One shaft turns both rear wheels of a rail shuttle, at up to 150 rpm, with 60 N m steadily and 120 N m at peak. From the car's centre line, the wheels' hubs have 32 mm bores with 10 mm keyways and 1 mm chamfers and reach from 450 to 499 mm on each side, each held on by an M12 screw in the shaft's end; each wheel carries 3.2 kN at 485 mm. Two bearing units with 40 mm bores grip the shaft between 390 and 439 mm on each side, their balls at about 420 mm; a reducer's hollow shaft, 40 mm bore with a 12 mm keyway, sits from 134 to 280 mm on one side. All of them slide on from the ends, and 60 shafts are needed a year.

Bearings and reducer fix 40 mm, the wheels 32 mm. I keep the whole middle at one ground diameter, so that reducer and bearing units slide along it to their places.

The shoulders stand at ±450 mm, where the hubs stop. There the wheel load bends the journal at 3,200 × 35 / 3,217 = 35 MPa, reversing with every turn. That is low, but the corner is tight and a keyway starts 4 mm beyond it, so I choose 42CrMo4 for its margin in fatigue. Both corners have a radius of 0.6 mm, because no grinding wheel can finish a journal into a sharp one; it also lowers the stress there. The 1 mm chamfer in the hub's bore clears it, so the hub still stops on the shoulder's flat face.

The shaft is 996 mm long and ends at 498 mm, 1 mm inside the hub's face, so the screw clamps the hub and not the shaft. The M12 threads are 30 mm deep. All three keyways, two of 40 mm and one of 100 mm, are 5 mm deep and lie in one line, so they can be milled in one setting. The journals are turned, and all three diameters are ground to h6.

The part in FreeCAD (millimetres):

```python
"""Drive axle."""

import FreeCAD as App
import Part
from FreeCAD import Vector

WHEEL_Y = 460
AXLE_D, AXLE_L, JOURNAL_D, AXLE_FIT = 40, 996, 32, 0.01  # ground to h6
WHEEL_KEY = (40, 10)
REDUCER_KEY = (100, 12)
WHEEL_KEY_Y = 474
KEY_H = 8
KEY_DEPTH = 5
BOSS_L = 10
SHOULDER_R = 0.6  # for the grinding wheel; clears the 1 mm chamfer in the hub's bore
REDUCER_Y = 200


def turn(profile):
    """Revolves (radius, z) points about Z."""
    points = [Vector(x, 0, z) for x, z in profile]
    face = Part.Face(Part.makePolygon(points + points[:1]))
    return face.revolve(Vector(0, 0, 0), Vector(0, 0, 1), 360)


def keyway(x, z, length, width):
    """A round-ended slot along Z, from x outwards."""
    w, s = width / 2, (length - width) / 2
    a, b = Vector(x, -w, z - s), Vector(x, -w, z + s)
    c, d = Vector(x, w, z + s), Vector(x, w, z - s)
    wire = Part.Wire([
        Part.LineSegment(a, b).toShape(),
        Part.Arc(b, Vector(x, 0, z + length / 2), c).toShape(),
        Part.LineSegment(c, d).toShape(),
        Part.Arc(d, Vector(x, 0, z - length / 2), a).toShape(),
    ])
    return Part.Face(wire).extrude(Vector(KEY_H, 0, 0))


AXLE_KEYS = [(-WHEEL_KEY_Y, JOURNAL_D, WHEEL_KEY), (REDUCER_Y, AXLE_D, REDUCER_KEY), (WHEEL_KEY_Y, JOURNAL_D, WHEEL_KEY)]
AXLE_SHOULDER, AXLE_TAP = WHEEL_Y - BOSS_L, 30

r, journal, half = (AXLE_D - AXLE_FIT) / 2, (JOURNAL_D - AXLE_FIT) / 2, AXLE_L / 2
end = [(r, AXLE_SHOULDER - 1), (r - 1, AXLE_SHOULDER), (journal, AXLE_SHOULDER), (journal, half - 1), (journal - 1, half), (6, half), (6, half - AXLE_TAP), (0, half - AXLE_TAP)]
axle = turn([(x, -z) for x, z in end[::-1]] + end)

shoulders = [
    e for e in axle.Edges
    if isinstance(e.Curve, Part.Circle)
    and abs(e.Curve.Radius - journal) < 1e-4
    and abs(abs(e.Curve.Center.z) - AXLE_SHOULDER) < 1e-4
]
axle = axle.makeFillet(SHOULDER_R, shoulders)

for at, d, key in AXLE_KEYS:
    axle = axle.cut(keyway(d / 2 - KEY_DEPTH, at, *key))

result = axle
Part.show(result)
```
